This tube forms the wall of a furnace chamber 610 mm long at up to 1500 °C, heated by six 16 mm rods at 1550 °C that run lengthwise 70 mm from its axis, and blanket, good for 1400 °C next to this tube, fills the space from it to a shell of 420 mm bore that runs near 200 °C. At each end a disc enters it with a spigot 198 mm across and 10 mm long, which needs 1 mm of room all round, and is keyed by two 8 mm dowels, 32 mm long and half in each part, at 120 mm from the axis, 30° above the horizontal on either side. Two 10 mm sensor sheaths come up from directly below, 45 and 105 mm to one side of mid-length, and may wander 5 mm from their true line; soft alumina wool, good for 1600 °C, fills this tube's port round each sheath; 60 are needed a year.

The wall faces the rods and has to hold its own shape, so it is a vacuum-formed tube of alumina fibre, of the 1700 °C grade. The bore stays as formed at 200 mm. The tube is sawn to 630 mm, which is the chamber plus both spigots.

A 40 mm wall makes it 280 mm outside. With even conductivity it takes ln(280/200) / ln(420/200) = 45% of the temperature drop. The blanket then starts at about 910 °C. Hot fibre conducts better, so the real figure is higher, and the 1400 °C blanket leaves margin for that.

The sensor ports are 22 mm, 6 mm clear all round a sheath, so a wandering sheath never bears on the rigid wall. The wool in that gap gives way to the sheath and keeps the chamber's radiation off the blanket. They are drilled through the lower side only.

Each end has two dowel holes of 8.3 mm, 17 mm deep, in the middle of the wall. They are drilled in one jig with the ports, so the ports end up facing down.

CAD program (CadQuery, mm):

```python
"""Liner. Its axis is z, with one end at z = 0 and mid-length at z = 315; -Y is down."""

import math

import cadquery as cq

SHELL_R = 211
HEATED, CHAMBER_D, LINER_D = 610, 200, 280
SPIGOT = 10
LINER_L = HEATED + 2 * SPIGOT
DOWEL_R, DOWEL_ANGLES = 120, (30, 150)  # two at each end centre the liner on its disc and fix its angle, with the ports downward
DOWEL_HOLE = 8.3
DOWEL_DEPTH = 17
PROBE_X = (-45, -105)  # the two sensor sheaths, from mid-length
PORT_D = 22


def sleeve(outside, bore, length):
    return cq.Workplane("XY").circle(outside / 2).circle(bore / 2).extrude(length)


def lagging(outside, bore, port):
    ports = (
        cq.Workplane("XZ")
        .pushPoints([(0, LINER_L / 2 + x) for x in PROBE_X])
        .circle(port / 2)
        .extrude(SHELL_R)
    )
    return sleeve(outside, bore, LINER_L).cut(ports)


def dowels(along, depth):
    points = [
        (DOWEL_R * math.cos(math.radians(angle)), DOWEL_R * math.sin(math.radians(angle)))
        for angle in DOWEL_ANGLES
    ]
    return (
        cq.Workplane("XY", origin=(0, 0, along))
        .pushPoints(points)
        .circle(DOWEL_HOLE / 2)
        .extrude(depth)
    )


tube = lagging(LINER_D, CHAMBER_D, PORT_D)
result = tube.cut(dowels(0, DOWEL_DEPTH)).cut(dowels(LINER_L, -DOWEL_DEPTH))
```
